A camera gimbal hangs from a quadcopter on four rubber dampers. This plate is their upper anchor, fixed to the craft's belly. Positions are from the gimbal's pan axis, x aft, y right.

- Craft side: four M3 screws from below, at (±22.5, ±22.5) mm, with 3 mm spacers above the plate.
- Damper side: necks of 7 mm at (±45, ±35) mm, grooved for 2 mm sheet. The lips are pulled through by hand.
- Hard landing: the gimbal pulls down with 36 N. Safety pins in two opposite dampers may have to carry all of it.
- As light as the load allows; outdoors, dry.
- 150 a year.

The dampers fix the thickness at 2 mm and lie outside the screws, so the plate is a 66 × 56 mm middle with a diagonal lobe to each damper. It measures 106 × 86 mm over the lobes.

If two pins carry the landing, each lobe takes 18 N about 26 mm from its screw. With a 16 mm wide lobe that is 18 × 26 / (16 × 2² / 6) = 44 MPa. Phenolic laminate bears it, so neither aluminium nor carbon is needed.

Each damper hole is 7 mm, with 4.5 mm of material round it for the lip to rest on. The screws have 3.3 mm holes. A 36 × 36 mm window with 6 mm corners removes the middle, which carries nothing. Where the lobes meet the body, 4 mm fillets ease the corners.

The outline and holes are routed from sheet in one setting.

CAD program (FreeCAD, mm):

```python
"""Hanger plate."""

import math

import FreeCAD as App
import Part
from FreeCAD import Vector

M3_CLEAR = 3.3
PLATE_T = 2
BOARD_SQUARE = 45
BOARD_HOLES = [(a * BOARD_SQUARE / 2, b * BOARD_SQUARE / 2) for a in (-1, 1) for b in (-1, 1)]
DAMPER_HOLE = 7
DAMPERS = [(a * 45, b * 35) for a in (-1, 1) for b in (-1, 1)]


def slot(centers, width):
    """A slot along x, centred on the origin."""
    x, r = centers / 2, width / 2
    wire = Part.Wire([
        Part.LineSegment(Vector(-x, -r, 0), Vector(x, -r, 0)).toShape(),
        Part.Arc(Vector(x, -r, 0), Vector(x + r, 0, 0), Vector(x, r, 0)).toShape(),
        Part.LineSegment(Vector(x, r, 0), Vector(-x, r, 0)).toShape(),
        Part.Arc(Vector(-x, r, 0), Vector(-x - r, 0, 0), Vector(-x, -r, 0)).toShape(),
    ])
    return Part.Face(wire).extrude(Vector(0, 0, PLATE_T))


def damper_plate(length, width):
    """A rectangular middle with a lobe for each damper."""
    x, y = DAMPERS[-1]
    outline = Part.makeBox(length, width, PLATE_T, Vector(-length / 2, -width / 2, 0))
    lobes = [
        slot(2 * math.hypot(x, y), 16).rotated(
            Vector(0, 0, 0), Vector(0, 0, 1), side * math.degrees(math.atan2(y, x)))
        for side in (1, -1)
    ]
    outline = outline.fuse(lobes).removeSplitter()
    # upright edges where the lobes leave the rectangle
    corners = [
        e for e in outline.Edges
        if abs(e.CenterOfMass.z - PLATE_T / 2) < 0.01
        and abs(e.CenterOfMass.x) < length / 2 + 0.01
        and abs(e.CenterOfMass.y) < width / 2 + 0.01
    ]
    outline = outline.makeFillet(4, corners)
    return outline.cut([Part.makeCylinder(DAMPER_HOLE / 2, PLATE_T, Vector(px, py, 0)) for px, py in DAMPERS])


outline = damper_plate(66, 56)

window = Part.makeBox(36, 36, PLATE_T, Vector(-18, -18, 0))
window = window.makeFillet(6, [e for e in window.Edges if abs(e.CenterOfMass.z - PLATE_T / 2) < 0.01])
holes = [Part.makeCylinder(M3_CLEAR / 2, PLATE_T, Vector(x, y, 0)) for x, y in BOARD_HOLES]
plate = outline.cut([window] + holes)

result = plate
Part.show(result)
```
